A spring inside a hollow post balances the arm of a hospital cart. The spring pushes up against this part, and a pull rod slides through it.

Datum: the part's pivot axis, which runs across the post.
- The rod is 12 mm thick, crosses the pivot axis at its middle, and slides by about 80 mm as the arm swings. Its angle changes by some 5°, and the part must follow.
- Two hardened pins, 12 mm thick and 32 mm long, turn in bushes in the post's walls. The bushes are 8 mm long and their inner faces are 84 mm apart.
- The spring bears from below through a steel washer 58 mm across, with up to 3.6 kN.
- Free room ahead: 35 mm. Behind: 35 mm near the rod, but only 22 mm from 20 mm to either side of it outward, where the post's wall closes in.
- No lubrication for the life of the cart.
- 100 a year.

The rod slides in this block for years and nobody will grease it, so I choose brass against the steel rod. A length of flat bar, 25 × 30 mm, needs only sawing and reaming. At 83 mm long it has 0.5 mm to each bush.

The rod's bore is 12.1 mm, right through. From each end a hole 24 mm deep takes a pin, bonded in, so that the pin turns in the bush and not in the brass. Each pin carries 1.8 kN outside its hole, which puts about 32 MPa on the hole's mouth, little for brass. Some 11 mm of metal remain between pin hole and rod bore.

Bending is worst beside the rod. With the load taken at the middle it is 1.8 kN × 46 mm = 83 Nm, on a section of 12.9 × 30 mm: 43 MPa, far below what brass stands. The pin holes have a 1 mm lead-in, so that the pins enter straight.

CAD program (CadQuery, mm):

```python
"""Swivel block."""

import cadquery as cq

BOND = 0.03
SWIVEL = (83, 25, 30)
PIVOT = (12, 32)
ROD_D = 12

w, d, h = SWIVEL
result = (
    cq.Workplane("XY")
    .box(w, d, h)
    .faces(">Z").workplane(centerOption="CenterOfMass").hole(ROD_D + 0.1)
    .faces(">X").workplane(centerOption="CenterOfMass").hole(PIVOT[0] + BOND, PIVOT[1] - 8)
    .faces("<X").workplane(centerOption="CenterOfMass").hole(PIVOT[0] + BOND, PIVOT[1] - 8)
    # The chamfer at a bore's mouth.
    .faces("<X or >X").edges("%CIRCLE").chamfer(1)
)
```
